At the top of a flood barrier's scissor jack, two nested arms meet the screw, and one piece has to be both their hinge and the screw's nut. The screw is 1/2-10 Acme, left hand, and pulls with up to 15.4 kN square to the hinge axis. Measured from the screw's axis, the arms' sides fill 10.5 to 16.1 mm on both sides; their holes are 20 mm on one side and 10 mm on the other. Both arms must turn freely, and the piece must not slide out either way. There are 21 mm of room on each side. The travel ends against a 14 mm neck on one side and a 12.7 mm band on the other, each of which must seat 7.5 mm from the hinge axis. One per barrier: 2,000 a year.

The two hole sizes suit a stepped pin, put in from the large side. Its 19.85 mm body leaves 3.5 mm of wall beside the thread, then steps down to a 9.85 mm spigot. The step stands 0.3 mm clear of the inner arm.

A cap of 21.5 mm holds it one way. The other way, the spigot's end is spun to an 11.5 mm lip after fitting, again with 0.3 mm of play so that the arms stay free. That rules out a fully hard nut, so I turn it from 42CrMo4 pre-hardened to 30 HRC, and zinc plate it.

The left-hand thread is cut through a 10.2 mm cross bore. Flat-bottomed 15 mm seats on both sides, 7.5 mm from the axis, take the neck and the band. About six turns remain between them, and at 15.4 kN their flanks bear roughly 58 MPa, so they want grease.

The part in CadQuery (millimetres):

```python
"""Upper trunnion."""

from math import asin, cos, degrees, hypot, radians, tan
import cadquery as cq

WIDTH = 731
CLOSED = 635
GAP = WIDTH - CLOSED
ARM_L = 145
EYE_R = 12.75
ARM_T = 2.66
NARROW = 21
PLAY = 0.3
WIDE = NARROW + 2 * (ARM_T + PLAY)
MODULE = 2.5
TEETH = 13
PITCH_R = MODULE * TEETH / 2
TIP_R = PITCH_R + MODULE
EYE = (ARM_L, EYE_R - TIP_R)
PIVOT_AT = 29
FIT = 0.15
LEAD, THREAD_DEEP, THREAD_TIP, THREAD_ANGLE, NUT_BORE = 2.54, 1.35, 1, 29, 10.2
CAP_D, CAP_H, SPIGOT_HOLE, LIP_D, LIP_H = 21.5, 2.5, 10, 11.5, 1
TRUNNION_HOLE, STOP_SEAT_D, STOP_SEAT_AT = 20, 15, 7.5
TRUNNION_END, SHOULDER = WIDE / 2 + ARM_T + PLAY, NARROW / 2 - PLAY


def arm_angle(gap):
    """Between the screw and the line through an arm's two pivots."""
    return degrees(asin((gap / 2 + PIVOT_AT) / hypot(*EYE)))


def trunnion_height(gap):
    return PITCH_R + hypot(*EYE) * cos(radians(arm_angle(gap)))


def thread_turns(floor, way, first, count, lefthand):
    """Turns of the Acme groove about z. It opens from the radius floor outward (way 1) or inward (-1), and crosses +x at z = first."""
    deep = THREAD_DEEP + 0.2
    mouth = THREAD_TIP / 2 + deep * tan(radians(THREAD_ANGLE / 2))
    helix = cq.Wire.makeHelix(LEAD, LEAD, floor, lefthand=lefthand)
    turn = (
        cq.Workplane("XZ")
        .polyline([
            (floor, -THREAD_TIP / 2),
            (floor + way * deep, -mouth),
            (floor + way * deep, mouth),
            (floor, THREAD_TIP / 2),
        ])
        .close()
        .sweep(cq.Workplane(obj=helix), isFrenet=True)
        .val()
    )
    return cq.Workplane("XY").newObject(
        [turn.moved(cq.Location((0, 0, first + k * LEAD))) for k in range(count)]
    )


NUT_PHASE = trunnion_height(GAP) % LEAD  # the nut's groove lies on the screw's ridge
lefthand = True

trunnion_r = (TRUNNION_HOLE - FIT) / 2
spigot_r = (SPIGOT_HOLE - FIT) / 2

nut = (
    cq.Workplane("XY")
    .polyline([
        (0, -TRUNNION_END - CAP_H),
        (CAP_D / 2, -TRUNNION_END - CAP_H),
        (CAP_D / 2, -TRUNNION_END),
        (trunnion_r, -TRUNNION_END),
        (trunnion_r, SHOULDER),
        (spigot_r, SHOULDER),
        (spigot_r, TRUNNION_END),
        (LIP_D / 2, TRUNNION_END),
        (LIP_D / 2, TRUNNION_END + LIP_H),
        (0, TRUNNION_END + LIP_H),
    ])
    .close()
    .revolve(360, (0, 0, 0), (0, 1, 0))
    .faces("<Y or >Y")
    .edges()
    .chamfer(0.5)
)

bore = cq.Workplane("XY").circle(NUT_BORE / 2).extrude(CAP_D, both=True)
stop_seat = cq.Workplane("XY").workplane(offset=STOP_SEAT_AT).circle(STOP_SEAT_D / 2).extrude(CAP_D)
nut = nut.cut(bore).cut(stop_seat).cut(stop_seat.mirror("XY"))

nut = nut.cut(thread_turns(NUT_BORE / 2 + THREAD_DEEP, -1, NUT_PHASE - 5 * LEAD, 9, lefthand))

result = nut
```
